Design the first intermediate shaft of a three-stage miniature spur gearbox.

Heights are from the lower plate's inner face.
- Two plates, 9.5 mm apart and 1.5 mm thick, carry bronze bushes of 2.00 mm bore with flanges 0.5 mm thick inside. Total end play 0.1 mm.
- The shaft carries a steel wheel (42CrMo4, 30 HRC), 60 teeth, bore 2.5 mm, 1.8 mm thick, at height 6.9–8.7. The motor drives this wheel.
- It drives another 60-tooth wheel of module 0.3 at 10.8 mm centres, at height 4.8–6.6, with a 5:1 reduction. That wheel's profile is shifted inward by 0.3 module.
- Torque up to 35 mN·m, speed up to 1640 rpm, in both directions.
- Greased; 18 a year.

A reduction of 5:1 onto 60 teeth asks for 12 teeth. A separate pinion this small would leave little metal round a bore, so I cut the teeth on the shaft itself. Twelve teeth would be undercut at standard depth. I shift them outward by 0.3 module, which matches the wheel's inward shift and keeps the centres at 10.8 mm.

The shaft is 420 stainless: turned, hobbed, hardened to 50 HRC and ground. The tooth force is 35 / 1.8 = 19 N.

The teeth run from 4.6 to 6.9, past the driven wheel on both sides. Their upper end is the stop for the pressed wheel. The seat is 2.506 mm, an interference of 0.006 mm. It is thinner than the teeth's 3.03 mm root, so the hob runs out freely.

The press has to be this light: an interference of 0.03 mm would ask 205 000 · 0.03 / 2.5 = 2460 MPa of the wheel's bore, which yields at about 750 MPa. So each seat is ground 0.004 to 0.008 mm over its wheel's measured bore. That stays under 660 MPa and still holds over 200 mN·m at a friction of 0.1.

The journals are 1.96 mm, for 0.04 mm of play. The shoulders are 8.4 mm apart between flanges at 8.5 mm, which gives the end play.

The model, in build123d:

```python
"""Fast arbor. The lower plate's inner face is at z = 9.5."""

import math
from build123d import *

PINION_TEETH = 12
SHIFT = 0.3
BACKLASH = 0.02
FINE = 0.3
FAST_WHEEL_Z = 16.4
FAST_TEETH_Z = 14.1
JOURNAL_D = 2
ARBOR_D = 2.5
END_PLAY = 0.1
RUN_PLAY = 0.04
PRESS = 0.006  # the seat is ground 0.004 to 0.008 over its wheel's measured bore
PLATE_T, LOWER_Z, UPPER_Z = 1.5, 8, 19
BOX_FLOOR, BOX_TOP = LOWER_Z + PLATE_T, UPPER_Z + PLATE_T
BUSH_FLANGE_T = 0.5
SIDES = (-1, 1)


def level(z):
    return Plane.XY.offset(z)


def tip_radius(module, count):
    return module * (count / 2 + 1 + (SHIFT if count == PINION_TEETH else -SHIFT))


def teeth(module, count):
    """Involute teeth of 20 degrees, the first along +x; pinions are shifted out and wheels in."""
    pressure = math.radians(20)
    shift = SHIFT if count == PINION_TEETH else -SHIFT
    base, tip = module * count / 2 * math.cos(pressure), tip_radius(module, count)
    root = tip - 2.25 * module
    start = max(base, root)

    def flank(radius):
        roll = math.acos(min(base / radius, 1))
        thick = (math.pi / 2 + 2 * shift * math.tan(pressure) - BACKLASH / module) / count
        return math.degrees(thick + math.tan(pressure) - pressure - math.tan(roll) + roll)

    def polar(radius, angle):
        return Vector(radius, 0).rotate(Axis.Z, angle)

    with BuildSketch() as wheel:
        with BuildLine():
            for middle in (360 * i / count for i in range(count)):
                for side in SIDES:
                    ThreePointArc(*[polar(r, middle + side * flank(r)) for r in (start, (start + tip) / 2, tip)])
                    if root < start:
                        Line(*[polar(r, middle + side * flank(start)) for r in (root, start)])
                ThreePointArc(*[polar(tip, middle + i * flank(tip)) for i in (-1, 0, 1)])
                ThreePointArc(*[polar(root, middle + a) for a in (flank(start), 180 / count, 360 / count - flank(start))])
        make_face()
    return wheel.sketch


def turned(*corners):
    """A solid of revolution about z, from the corners (diameter, z) of its half section."""
    with BuildPart() as piece:
        with BuildSketch(Plane.XZ):
            Polygon(*[(d / 2, z) for d, z in corners], align=None)
        revolve(axis=Axis.Z)
    return piece.part


ARBOR_FOOT, ARBOR_TOP = BOX_FLOOR + BUSH_FLANGE_T + END_PLAY / 2, UPPER_Z - BUSH_FLANGE_T - END_PLAY / 2
module = FINE
teeth_foot = FAST_TEETH_Z
teeth_top = FAST_WHEEL_Z

journal, seat, foot, top = JOURNAL_D - RUN_PLAY, ARBOR_D + PRESS, LOWER_Z + END_PLAY, BOX_TOP - END_PLAY
with BuildPart() as shaft:
    add(turned((0, foot), (journal - 0.6, foot), (journal, foot + 0.3), (journal, ARBOR_FOOT), (seat, ARBOR_FOOT), (seat, ARBOR_TOP),
               (journal, ARBOR_TOP), (journal, top - 0.3), (journal - 0.6, top), (0, top)))
    extrude(level(teeth_foot) * teeth(module, PINION_TEETH), teeth_top - teeth_foot)

result = shaft.part
```
